- The tread gives a magnetic wheel its grip on steel walls and ceilings.
- It sits on an aluminium drum 194 mm across and 144 mm long; datum is the drum's middle.
- Screw heads 6.7 mm across lie in the drum's surface at 67 mm each side of the middle and must stay free.
- Rolling radius 100 mm at the middle. Fixed scrapers stand at radius 101 mm.
- Magnets inside the drum pull 2 kN through the tread; a thicker tread weakens them.
- The wheel drives with 70 N m, 140 at peak, and is steered on the spot under full pull.
- It runs on flat plate and on shells of 12 m radius, where the axle leans up to 1.4° to the surface.
- Plate at 80 °C, oil residue, hot slag.
- Yearly need: six.

Steering under 2 kN tries to peel the tread off, so a glued strip with a seam is the wrong start. The rubber is pressed and vulcanised onto the primed drum in one piece, in a two-part mould that parts along the axle. NBR stands oil and 80 °C.

It is 124 mm wide, which leaves 10 mm of bare drum at each end for the screws. At the middle it is 3 mm thick, to reach the 100 mm radius.

A flat tread would ride on its edge on a dished shell. The crown has a radius of 1,200 mm, so a lean of 1.4° inside the shell moves the contact about 33 mm from the middle, well inside the edge at 62 mm. The crown costs 62² / 2,400 = 1.6 mm, so the edge is still 1.4 mm thick. Two grooves, 2 mm wide and about 0.8 mm deep, run round at 24 mm each side.

The model, in CadQuery:

```python
"""Tread. Vulcanised onto the drum in one piece, and crowned, so that a curved plate never meets its edge."""

import math
import cadquery as cq

WHEEL_R, TREAD_T, TREAD_CROWN, TREAD_GROOVE = 100, 3, 1200, (24, 2, 1)
DRUM_R = WHEEL_R - TREAD_T
DRUM_HALF = 72
RIM_W = 10

half, (groove_at, wide, deep) = DRUM_HALF - RIM_W, TREAD_GROOVE
edge_r = WHEEL_R - TREAD_CROWN + math.sqrt(TREAD_CROWN**2 - half**2)

grooves = (
    cq.Workplane("XZ")
    .pushPoints([(WHEEL_R, k * groove_at) for k in (-1, 1)])
    .rect(2 * deep, wide)
    .revolve(360, (0, 0, 0), (0, 1, 0))
)

tread = (
    cq.Workplane("XZ")
    .moveTo(DRUM_R, -half)
    .lineTo(edge_r, -half)
    .threePointArc((WHEEL_R, 0), (edge_r, half))
    .lineTo(DRUM_R, half)
    .close()
    .revolve(360, (0, 0, 0), (0, 1, 0))
    .cut(grooves)
)

result = tread
```
